The short hydraulic cylinder of a log grapple needs a closure at its rod end that guides the rod, seals it and can be taken out to change seals.

Measured into the barrel from its end face:
- M54 x 1.5 thread in the first 12 mm, then a relief; plain 50 mm bore from 18.5 mm on; tube 60 mm outside;
- oil port, 5 mm diameter, centred at 28.5 mm;
- at full stroke the piston stops against this part, 30 mm in.

Outside, the rod's eye closes to 9 mm from the end face, and the last 7 mm of rod before it is rough weld that must not touch a seal.

The rod is 25 mm, chromed. Pressure reaches 267 bar in use, and 300 bar when the finished cylinder is tested with both ports fed. The thrust on this part is up to 39.3 kN in use, and 58.9 kN in that test with the rod run out to its stop. Bark and mud cling to the rod. 500 a year.

Length is the scarce thing, so every groove shares 34 mm. From the piston outward the bore holds a guide ring 10 mm wide, a U-cup seal and a wiper. The bore itself is 25.4 mm, so no steel touches the rod. The wiper sits at the bottom of an 11 mm deep seat. That keeps its lip about 1 mm clear of the weld when the cylinder is shut.

Outside, an O-ring with a backup ring seals in the plain bore just beyond the thread. The first 4 mm are turned down to 44 mm, so the port stays open when the piston is hard against the nose.

About 8 mm of full thread carries the thrust, and its ridges fill three quarters of that length where they would shear. In the test that makes 58,900 / (0.75 x π x 52.5 x 8) = 60 MPa mean shear; C45 yields in shear at about 175 MPa. A 60 mm flange stops on the tube, with two 5 mm holes for a face spanner. It is turned from C45 and blackened.

CAD program (FreeCAD, mm):

```python
"""Gland. z = 0 is the nose that stops the piston, and z points out of the barrel, whose end face is at z = 30."""

import FreeCAD as App
import Part
from FreeCAD import Vector

EDGE = 0.5
LEAD = 1
DRILL_POINT = 0.3  # of a 118 degree drill, in diameters
BARREL_D = 60
SPIGOT_D = 49.9
STEP_D = 44
GLAND_L, GLAND_NOSE, GLAND_FLANGE, GLAND_BORE = 34, 4, 4, 25.4
GLAND_THREAD = 54
GLAND_THREAD_L = 12
THREAD_RELIEF = 3
GLAND_RING, GLAND_GUIDE, GLAND_SEAL = (45.2, 6, 11.4), (28, 2, 12), (33, 14, 20)
GLAND_NECK_D = 51.6
WIPER_D = 35
WIPER_SEAT = 11
SPANNER_D, SPANNER_PCD, SPANNER_DEEP = 5, 44, 4


def cylinder(d, z0, z1):
    return Part.makeCylinder(d / 2, z1 - z0, Vector(0, 0, z0))


def band(inner, outer, z0, z1):
    return cylinder(outer, z0, z1).cut(cylinder(inner, z0, z1))


def rims(part, *places):
    """The round edges about z at places (diameter, z)."""
    return [e for e in part.Edges if isinstance(e.Curve, Part.Circle) and any(abs(2 * e.Curve.Radius - d) < 0.005 and (e.Curve.Center - Vector(0, 0, z)).Length < 0.005 for d, z in places)]


flange = GLAND_L - GLAND_FLANGE
thread = flange - GLAND_THREAD_L
gland = cylinder(STEP_D, 0, GLAND_NOSE).multiFuse([
    cylinder(SPIGOT_D, GLAND_NOSE, thread),
    cylinder(GLAND_THREAD, thread, flange),
    cylinder(BARREL_D, flange, GLAND_L),
]).removeSplitter()
gland = gland.cut(cylinder(GLAND_BORE, 0, GLAND_L))
gland = gland.makeChamfer(EDGE, rims(gland, (STEP_D, 0), (SPIGOT_D, GLAND_NOSE), (GLAND_BORE, 0)))
gland = gland.makeChamfer(LEAD, rims(gland, (GLAND_THREAD, thread), (BARREL_D, GLAND_L)))
for d, z0, z1 in (GLAND_RING, (GLAND_NECK_D, flange - THREAD_RELIEF, flange)):
    gland = gland.cut(band(d, BARREL_D, z0, z1))
for d, z0, z1 in (GLAND_GUIDE, GLAND_SEAL, (WIPER_D, GLAND_L - WIPER_SEAT, GLAND_L)):
    gland = gland.cut(cylinder(d, z0, z1))
gland = gland.makeChamfer(EDGE, rims(gland, (WIPER_D, GLAND_L)))
for x in (SPANNER_PCD / 2, -SPANNER_PCD / 2):  # for a face spanner
    bottom = GLAND_L - SPANNER_DEEP
    point = DRILL_POINT * SPANNER_D
    hole = Part.makeCylinder(SPANNER_D / 2, SPANNER_DEEP, Vector(x, 0, bottom))
    tip = Part.makeCone(0, SPANNER_D / 2, point, Vector(x, 0, bottom - point))
    gland = gland.cut(hole.fuse(tip))

result = gland
Part.show(result)
```
